- Suction fan wheel of a robot vacuum, behind a dust filter.
- Duty: about 3.2 l/s at 140 Pa, 9,000 rpm, anticlockwise from above; the motor is rated at 1.2 mN m and must not be overloaded with the inlet open.
- Datum: fan axis, z from the floor, mm.
- Motor: 24.4 diameter, upper face z 29.4, in a pocket 28 across up to z 19; two hooks over it reach radius 14.2 and z 30.9.
- Shaft: 2.0 diameter, knurled, tip z 36.
- Scroll: floor z 11, wall from radius 36 at the tongue to 48.
- Cover: underside z 29.5, eye 46 across; a grille cone over the eye, inside peak z 38.
- 200,000 a year.

The motor stands right in the air path, so the wheel is shaped like a hat over it: a dome clears the hooks at z 31.5, and the skirt comes down to z 18. This puts the blades beside the motor instead of above it and saves height.

The disc then rises toward its 65 mm rim. The blades shrink from about 8 mm high at the eye to 4.2 mm at the rim, so the passage does not widen as the radius grows. The rim keeps 3.5 mm from the tongue, and the blades 0.9 mm from the cover.

Fourteen blades trail back through 33 degrees of arc from eye to rim. Swept back, they limit the torque when the inlet is open.

PP is light and easy on the bearings. At 31 m/s rim speed the hoop stress is about 900 × 31² = 0.9 MPa. With open blades it moulds without slides. The blind 1.98 mm bore bottoms on the shaft's tip, which sets the height.

The model, in build123d:

```python
"""Impeller."""

import functools
from math import cos, radians, sin, tan
from build123d import *

ADD = Mode.ADD
CUT = Mode.SUBTRACT
WALL = 2.0
DRAFT = 0.6
KNURL_FIT = 0.02
LEAD_IN = 0.25  # chamfer at the mouth of a bore
UNDER = 9.0
FLOOR = UNDER + WALL
MOTOR_SHAFT = 2.0
IMPELLER_D = 65.0
BLADES = 14
IMPELLER_Z = 18.0
IMPELLER_RIM_Z = 23.2
BLADE_TOP = 28.6
FAN_MOTOR_H = 18.4
FAN_SHAFT_TOP = 36.0
FAN_MOTOR_TOP = FLOOR + FAN_MOTOR_H
HOOK_Z = FAN_MOTOR_TOP + 0.15
HOOK_H = 1.3
EYE_D = 46.0


def lean(height, angle=DRAFT):
    """How far a drafted wall draws in over its height."""
    return height * tan(radians(angle))


def polar(r, angle, x=0.0, y=0.0):
    return x + r * cos(radians(angle)), y + r * sin(radians(angle))


def outline(points, plane=Plane.XY):
    """A closed outline; a third number rounds that corner."""
    with BuildSketch(plane) as sketch:
        Polygon(*[p[:2] for p in points], align=None)
        for x, y, r in (p for p in points if len(p) == 3):
            fillet(sketch.vertices().sort_by_distance((x, y, 0))[0], r)
    return sketch.sketch


def drafted(sketch, z0, z1, angle=DRAFT, mode=ADD):
    """Extrudes a sketch from z0 to z1, drawn in toward z1."""
    start = Plane((0, 0, z0), x_dir=(1, 0, 0), z_dir=(0, 0, z1 - z0))
    solids = [Solid.extrude(Pos(0, 0, z0) * face, (0, 0, z1 - z0)) for face in sketch.faces()]
    if angle:
        solids = [s.draft([f for f in s.faces() if abs(f.normal_at().Z) < 0.5], start, angle) for s in solids]
    return add(solids, mode=mode)


def boss(d, z0, z1, at=((0, 0),), angle=DRAFT, mode=ADD):
    """Round bosses of diameter d at z0, drawn in toward z1."""
    h, planes = abs(z1 - z0), [Plane((x, y, z0), x_dir=(1, 0, 0), z_dir=(0, 0, z1 - z0)) for x, y in at]
    return add([Solid.make_cone(d / 2, d / 2 - lean(h, angle), h, p) if angle else Solid.make_cylinder(d / 2, h, p) for p in planes], mode=mode)


def hole(d, z0, z1, at=((0, 0),), angle=0.0):
    return boss(d, z0, z1, at, angle, CUT)


def turned(points, mode=ADD, start=0.0):
    """Revolves an outline of (radius, z) about z, from the angle given."""
    return revolve(outline(points, Plane.XZ).rotate(Axis.Z, start), Axis.Z, mode=mode)


def lead_in(d, z, way, size=LEAD_IN, at=((0, 0),)):
    """Chamfers the mouth at z of a bore that runs up (way 1) or down (-1) from it."""
    return hole(d + 2 * size, z, z + way * (size + 0.1), at, 45)


def blade_outline():
    with BuildSketch() as sketch:
        SlotArc(Edge.make_three_point_arc(polar(EYE_D / 2, 0), polar(27.2, -14), polar(IMPELLER_D / 2 - 1.1, -33)), 1.4)
    return sketch.sketch


@functools.cache
def make_impeller():
    """The dished disc and the swept-back blades keep the load within the motor's rating at any flow."""
    r, dome, skin = IMPELLER_D / 2, HOOK_Z + HOOK_H + 0.7, 1.2
    with BuildPart() as impeller:
        with PolarLocations(0, BLADES):
            drafted(blade_outline(), IMPELLER_Z + skin / 2, BLADE_TOP, 1)
        turned([(18, IMPELLER_Z), (r, IMPELLER_Z), (r, IMPELLER_RIM_Z + skin / 2), (19.5, IMPELLER_Z + skin / 2)], CUT)
        turned([(0, dome), (14.9, dome, 0.8), (17.3, IMPELLER_Z, 1.2), (19.7, IMPELLER_Z), (r, IMPELLER_RIM_Z), (r, IMPELLER_RIM_Z + skin), (19.5, IMPELLER_Z + skin),
                (18.2, IMPELLER_Z + skin, 0.4), (15.8, dome + skin, 2), (2.7, dome + skin), (2.4, FAN_SHAFT_TOP + 1), (0, FAN_SHAFT_TOP + 1)])
        hole(MOTOR_SHAFT - KNURL_FIT, dome, FAN_SHAFT_TOP)  # blind: the motor's shaft bottoms in it
        lead_in(MOTOR_SHAFT - KNURL_FIT, dome, 1)
    return impeller.part


result = make_impeller()
```
